Four swing-out arms under a 125 kg battery tower on castors keep it from tipping sideways once it is installed indoors; 8,000 are needed a year, half of them working as the opposite hand. Each turns 90 degrees about an M6 bolt, the datum, and is clamped there and by a second M6 bolt 52 mm nearer the pack's side, against 17 mm washers under the base; its levelling foot, with an M8 stud in a coupling nut 13 mm across flats under the arm, is 90 mm from the datum, along the pack when folded and straight out past the second bolt when in use. Allow 800 N upward on one foot, and keep the folded arm within 70 mm of the datum toward the pack's side, the swinging arm within 70 mm toward the nearer castor, and the extended arm within 130 mm outward.

In use the foot is 90 − 52 = 38 mm beyond the second bolt, so 800 N bends the arm most at that bolt, where the slot for the swing also cuts it. About 48 mm of plate is left there, and at 8 mm thick it sees 800 × 38 / (48 × 8²/6) = 59 MPa. A 4 mm plate would reach 237 MPa, about the yield strength of S235. To keep that width, the edge beside the slot bulges to 25 mm from the arm's centre line.

The curved slot has a 52 mm radius and is 8 mm wide, which gives the bolt 1 mm a side. Its end centres lie 1 degree inside the quarter turn, so the bolt meets an end both when the arm is folded and when it is out.

The arm is a flat laser-cut plate, so turned over it serves as the other hand. S235 lets the coupling nut be welded on; the 9 mm hole above it lets the stud rise through the plate. Powder coating follows. The outline's corners are rounded to 12 mm, as the arm stands out at ankle height.

CAD program (FreeCAD, mm):

```python
"""Stabiliser. Swings about the origin. The ends of its slot stop it folded and swung out, and both bolts clamp it. Turned over, it is the other hand."""

import math

import FreeCAD as App
import Part
from FreeCAD import Vector

CLEAR = {3: 3.4, 4: 4.5, 5: 5.5, 6: 6.6, 8: 9}
ARM_T = 8
ARM_SLOT_R = 52
ARM_REACH = 90
ARM_SWING = 90
ARM_SLOT_W, ARM_SLOT_SHORT = 8, 1  # wider than its bolt, the slot ends a degree short
ARM_OUTLINE, ARM_CORNER = [(-13, -13), (52, -25), (104, -13), (104, 13), (26, 65), (-13, 65)], 12
FOOT_THREAD = 8

BOTTOM = -ARM_T / 2


def polar(radius, angle, z=0):
    return Vector(radius * math.cos(math.radians(angle)), radius * math.sin(math.radians(angle)), z)


outline = Part.makePolygon([Vector(x, y, BOTTOM) for x, y in ARM_OUTLINE + ARM_OUTLINE[:1]])
arm = Part.Face(outline).extrude(Vector(0, 0, ARM_T))
# the upright edges are centred on z = 0
corners = [e for e in arm.Edges if abs(e.CenterOfMass.z) < 0.01]
arm = arm.makeFillet(ARM_CORNER, corners)

start, end = ARM_SLOT_SHORT, ARM_SWING - ARM_SLOT_SHORT
middle = (start + end) / 2
half_w = ARM_SLOT_W / 2
inner, outer = ARM_SLOT_R - half_w, ARM_SLOT_R + half_w
start_tip = polar(ARM_SLOT_R, start, BOTTOM) + polar(half_w, start - 90)
end_tip = polar(ARM_SLOT_R, end, BOTTOM) + polar(half_w, end + 90)
track = Part.Wire([
    Part.Arc(polar(outer, start, BOTTOM), polar(outer, middle, BOTTOM), polar(outer, end, BOTTOM)).toShape(),
    Part.Arc(polar(outer, end, BOTTOM), end_tip, polar(inner, end, BOTTOM)).toShape(),
    Part.Arc(polar(inner, end, BOTTOM), polar(inner, middle, BOTTOM), polar(inner, start, BOTTOM)).toShape(),
    Part.Arc(polar(inner, start, BOTTOM), start_tip, polar(outer, start, BOTTOM)).toShape(),
])
slot = Part.Face(track).extrude(Vector(0, 0, ARM_T))

pivot_hole = Part.makeCylinder(CLEAR[6] / 2, ARM_T, Vector(0, 0, BOTTOM))
foot_hole = Part.makeCylinder(CLEAR[FOOT_THREAD] / 2, ARM_T, Vector(ARM_REACH, 0, BOTTOM))

result = arm.cut(slot).cut(pivot_hole).cut(foot_hole)
Part.show(result)
```
